A drill rig's gearbox stands on a welded carriage and is held on each side by a raised seat. This is the left-hand seat. Distances run forward from the gearbox's rear joint face and sideways from the spindle's axis.

- The carriage plate below is 50 mm thick and 560 mm wide. The gearbox foot's sole lies 75.5 mm above it.
- The foot reaches from 35 to 330 mm forward, and its sole from 232 to 285 mm sideways.
- Two M24 screws, 116 and 199 mm forward, come down through the foot and reach 40 mm into this part.
- A 20 mm locating pin stands 295 mm forward and enters 30 mm. Pin and screws are all 255 mm sideways.
- Braces 20 mm thick are welded to both ends.
- It takes 77.5 kN along the feed, in both directions.
- 120 a year.

The seat must be level with its opposite number after welding, so it needs stock to machine. Square S355 bar of 80 mm is sawn to 320 mm and welded on, and the seat is then faced to 75.5 mm together with the opposite one. That leaves 4.5 mm to clean up any distortion.

The block covers 32 to 352 mm forward and so holds both screws and the pin. It spans 200 to 280 mm sideways, flush with the plate's edge, which puts the holes 15 mm outside its middle and leaves 13 mm of metal outside the threads.

The M24 threads are 50 mm deep for a screw that reaches 40. Their core holes end at 62 mm, 13.5 mm above the carriage plate. The pin's hole is reamed 0.03 mm under 20, so the pin stays in the block when the gearbox is lifted off. Drilling and reaming follow the welding too.

CAD program (CadQuery, mm):

```python
"""Far saddle, the left-hand seat. x runs forward from the gearbox's rear joint face, y to the left from the block's middle, which lies 240 mm from the spindle's axis, and z up from the finished seat."""

import cadquery as cq

PITCH = {8: 1.25, 10: 1.5, 12: 1.75, 16: 2, 20: 2.5, 24: 3, 30: 3.5}  # ISO 261 coarse threads
TIGHT = 0.03
WEB_W = (-120, 45)
RAIL_H = 39
RAIL_STOCK = 0.5
RAIL_UNDER = WEB_W[1] + RAIL_STOCK
RAIL_TOP = RAIL_UNDER + RAIL_H
CARRIAGE_V = 280
CARRIAGE_T = 50
LINER_T = 10
CARRIAGE_W = RAIL_TOP + LINER_T
SADDLE_U, SADDLE = (1092, 1412), 80
SPINDLE_W, HEAD_U = 370, 1060
CASE_FOOT_Y = (-150, -40)
SADDLE_H = SPINDLE_W + CASE_FOOT_Y[0] - CARRIAGE_W - CARRIAGE_T
CASE_SCREW_X, CASE_SCREW_Z, CASE_DOWEL = 255, (116, 199), (255, 295)


def tapped(size, depth, pitch=None):
    """The sizes of a blind tapped hole: thread, and a core hole that leaves room for the tap's lead and the drill's point."""
    pitch = pitch or PITCH[size]
    return dict(diameter=size - pitch, depth=depth + 4 * pitch, cboreDiameter=size, cboreDepth=depth)


def reamed(size, fit, depth):
    """The sizes of a blind dowel hole, with room for the drill's point."""
    return dict(diameter=size + fit, depth=depth + 0.4 * size)


side = 1

result = (
    cq.Workplane("XY")
    .moveTo(sum(SADDLE_U) / 2 - HEAD_U, 0)
    .rect(SADDLE_U[1] - SADDLE_U[0], SADDLE)
    .extrude(-SADDLE_H)
    .pushPoints([(z, side * (CASE_SCREW_X - CARRIAGE_V + SADDLE / 2)) for z in CASE_SCREW_Z])
    .cboreHole(**tapped(24, 50))
    .pushPoints([(CASE_DOWEL[1], side * (CASE_DOWEL[0] - CARRIAGE_V + SADDLE / 2))])
    .hole(**reamed(20, -TIGHT, 30))
)
```
